The front arm of a drone's boom has to come off for transport. This part joins it to the fixed rear half.

Datum: centre of the seam, y aft. The arm is a thin metal tube, 110.4 mm square inside with 33 mm corner radii, ahead of the seam. It slides on and off. M6 screws pass its two sides at y = −138 and its top at y = −84. The fixed half has a socket 110.3 mm square and 89 mm deep; that joint is permanent.

A power connector, 44 × 18 mm with 6 mm corners, faces forward in the middle at y = −150 and mates as the arm slides home. Its leads run aft through the part.

A rotor lifts with up to 298 N, 1,025 mm ahead of the seam. Outdoor use. We build 80 a year.

298 N at 1,025 mm is 305 N m at the seam, and the part must also be hollow for the leads. I make it a square sleeve in PA12, printed because walls, bosses and connector seat then come in one piece.

The outside is 110.0 mm, which gives 0.2 mm of play a side in the arm and a glue line in the socket. It reaches 150 mm into the arm and 88 mm into the socket. The wall follows the moment: 3 mm across the seam, tapering to 1.5 mm in front and 1.2 mm behind. At the seam the section modulus is about 34,500 mm³, so the stress is 9 MPa.

Three bosses with 7 mm bores take M6 inserts for the arm's screws. The socket end is bonded and needs none. A 2 mm front wall with a collar holds the connector; two windows of 60 × 26 mm lighten that wall.

CAD program (build123d, mm):

```python
"""Arm coupler."""

from build123d import *

PRINT_WALL = 1.5
THIN_WALL = 1.2
SLIP = 0.2
GLUE_PLAY = 0.3
ARM = 112
ARM_R = 34
ARM_WALL = 0.8
ARM_Z = -114
REAR_Z = -56
SADDLE = ((1510, 58, -172, -56), (1565, 60, -173, -26), (1635, 62, -174, 5), (1735, 62, -171, 22), (1870, 61, -157, 23), (2060, 59, -130, 12), (2248, 58, -114, 2))
COUPLER_LONG = 150
COUPLER_SHORT = 88
COUPLER_WALL = 3
BOOM_TUBE_D = 60
BOOM_TUBE_Z = -50
BOOM_PLUG = (44, 18)
ARM_SCREWS = (-138, -84)
COUPLER_SIDE_SCREWS = (-138, -62, 76)
COUPLER_TOP_SCREWS = (-84, 66)
UP = Vector(0, 0, 1)
LEFT = Vector(1, 0, 0)
AFT = Vector(0, 1, 0)
AHEAD = Vector(0, -1, 0)


def spot(at, z=UP, x=None):
    """A place whose z points out of the work; x is turned square to it."""
    z = Vector(z).normalized()
    x = Vector(x) if x is not None else LEFT if abs(z.X) < 0.9 else AFT
    return Location(Plane(Vector(at), x_dir=x - z * x.dot(z), z_dir=z))


def round_bar(place, d, low, high):
    return Solid.make_cylinder(d / 2, high - low, Plane(place * Pos(0, 0, low)))


def rounded_bar(place, w, h, r, low, high):
    with BuildPart() as bar:
        with BuildSketch(Plane(place).offset(low)):
            RectangleRounded(w, h, r)
        extrude(amount=high - low)
    return bar.part


ARM_MATE = spot((0, SADDLE[0][0] - COUPLER_LONG, ARM_Z), AHEAD)


def boom_screws(y, z, sides, top, reach):
    """Two screws at the sides of a boom and one on top, placed from the seam at y."""
    return [*(spot((k * reach, y + sides, z), (k, 0, 0)) for k in (1, -1)), *([Pos(0, y + top, z + reach)] if top else [])]


COUPLER, COUPLER_R = ARM - 2 * ARM_WALL - 2 * SLIP, ARM_R - ARM_WALL


def along_boom(y, z, x=0):
    return spot((x, y, z), AFT)


def coupler_bore(place, low, high, play=SLIP):
    return rounded_bar(place, COUPLER + 2 * play, COUPLER + 2 * play, COUPLER_R + play, low, high)


def plug_bar(mate, grow, low, high):
    return rounded_bar(mate, BOOM_PLUG[0] + 2 * grow, BOOM_PLUG[1] + 2 * grow, 6 + grow, low, high)


def coupler_inserts(tail_):
    """Behind the seam, the arm's coupler is bonded and needs none."""
    sides, tops = (COUPLER_SIDE_SCREWS[1:], COUPLER_TOP_SCREWS) if tail_ else (ARM_SCREWS[:1], ARM_SCREWS[1:])
    return [*(at for y in sides for at in boom_screws(0, 0, y, None, COUPLER / 2)), *(Pos(0, y, COUPLER / 2) for y in tops)]


tail_ = False
mate = Pos(0, -SADDLE[0][0], -ARM_Z) * ARM_MATE
walls = ((-COUPLER_LONG, PRINT_WALL), (-30, COUPLER_WALL), (15, COUPLER_WALL), (COUPLER_SHORT, THIN_WALL))

front, way = walls[0][0], 1 if tail_ else -1
with BuildPart() as sleeve:
    add(coupler_bore(along_boom(0, 0), front, COUPLER_SHORT, 0))
    chamfer(sleeve.faces().filter_by(Axis.Y).edges(), 0.5)
    for y, wall in ((front + 2, walls[0][1]), *walls[1:]):
        with BuildSketch(Plane(along_boom(y, 0))):
            RectangleRounded(COUPLER - 2 * wall, COUPLER - 2 * wall, COUPLER_R - wall)
    loft(ruled=True, mode=Mode.SUBTRACT)
    add([*(round_bar(at, 15, -9, -0.8) for at in coupler_inserts(tail_)), plug_bar(mate, 2, *sorted((way, 14 * way)))])
    with Locations(*coupler_inserts(tail_)):
        Hole(3.5, 10)
    add(plug_bar(mate, GLUE_PLAY / 2, -15, 15), mode=Mode.SUBTRACT)
    add([round_bar(along_boom(front, BOOM_TUBE_Z - REAR_Z), BOOM_TUBE_D + 2, -1, 3)] if tail_ else [rounded_bar(mate * Pos(0, k * 32), 60, 26, 12, -3, 1) for k in (1, -1)], mode=Mode.SUBTRACT)

result = sleeve.part
```
